Seven steel wafer frames slide into a box and must halt against one upright stop on each side wall. Datum: the wall's face and the lower of the stop's two screws; millimetres.

- Frames have a round rim of 200 radius. Seated, their centre lies 184.5 from the wall face and 98 in front of the screw line.
- They are 1.5 thick, with undersides from 2 below the lower screw upward, at pitch 20, seven in all.
- Two M3 screws, 120 apart, come through the wall and stand 5 out of its face.
- Sheets close the space 13.5 below the lower screw and 12 above the upper.
- If the box is tipped on its back, each stop takes 34 N square to the rim.
- The two stops together should centre the frame.
- 400 a year, for clean-room use.

A round rim against a square bar would meet a corner, so the stop gets a bevel tangent to the rim. At 5 mm from the wall the tangent lies 26 degrees off the wall's plane. Facing bevels on the two walls then centre the frame as it comes home.

The rest is stock: 16 x 6 mm flat bar in 6061-T6, sawn to 140 long. That covers all seven frames and passes each screw by 10 mm, inside the space between the sheets.

The bar stands 3.5 mm forward of its screws. The contact is then 9.8 in front of the screw line and about 2 mm in from the bar's front edge, on a bevel some 4 mm wide.

The M3 threads run right through the 6 mm thickness and hold the full 5 mm of screw. One bevel cut on an angle plate and two tapped holes end the machining, and the same piece, turned over, serves the other wall. For the clean room the bar is then deburred and anodised, as bare aluminium would shed where the steel frames rub on it.

The model, in OpenSCAD:

```openscad
// Rear stop, as it stands on the right wall, seen from the front.
// Origin: on the wall's face, midway between the screws, so 60 above the lower one.
// x runs into the wall, y to the back, z up.
// HOME_Y and STOP_Y count from the box's middle, LEDGE_Z and SLOT_Z from its underside.

$fn = 96;

RIB_SPAN = 369;
SLOTS = 7;
PITCH = 20;
FIRST_LEDGE = 32;
SLOT_H = 4;
LEDGE_Z = [for (i = [0 : SLOTS - 1]) FIRST_LEDGE + i * PITCH];
SLOT_Z = [for (z = LEDGE_Z) z + SLOT_H / 2];
FRAME_R = 200;
HOME_Y = 2;
M3_TAP = 3;
STOP_Y = 100;
STOP_L = 140;
STOP_W = 16;
STOP_T = 6;
STOP_AHEAD = 3.5;  // the bar stands ahead of its screws
STOP_TOUCH = 5;  // a frame touches it so far from the wall
STOP_ANGLE = acos((RIB_SPAN / 2 - STOP_TOUCH) / FRAME_R);  // its bevel is tangent to the frame's rim
STOP_Z = SLOT_Z[floor(SLOTS / 2)];
STOP_SCREWS = [[STOP_Y, SLOT_Z[0]], [STOP_Y, SLOT_Z[SLOTS - 1]]];

eps = 0.01;

// The bar's section, with the bevel that the frames seat on.
module stop_profile() {
    front = -STOP_AHEAD - STOP_W / 2;
    back = -STOP_AHEAD + STOP_W / 2;
    touch_y = HOME_Y + FRAME_R * sin(STOP_ANGLE) - STOP_Y;

    polygon([
        [0, front],
        [0, back],
        [-STOP_T, back],
        [-STOP_T, touch_y + (STOP_T - STOP_TOUCH) / tan(STOP_ANGLE)],
        [-STOP_TOUCH + (touch_y - front) * tan(STOP_ANGLE), front]
    ]);
}

// The threads of a rear stop, right through its thickness.
module stop_threads() {
    for (screw = STOP_SCREWS)
        translate([-STOP_T - eps, 0, screw[1] - STOP_Z])
            rotate([0, 90, 0])
                cylinder(d = M3_TAP, h = STOP_T + 2 * eps);
}

module stop() {
    difference() {
        linear_extrude(height = STOP_L, center = true)
            stop_profile();
        stop_threads();
    }
}

stop();
```
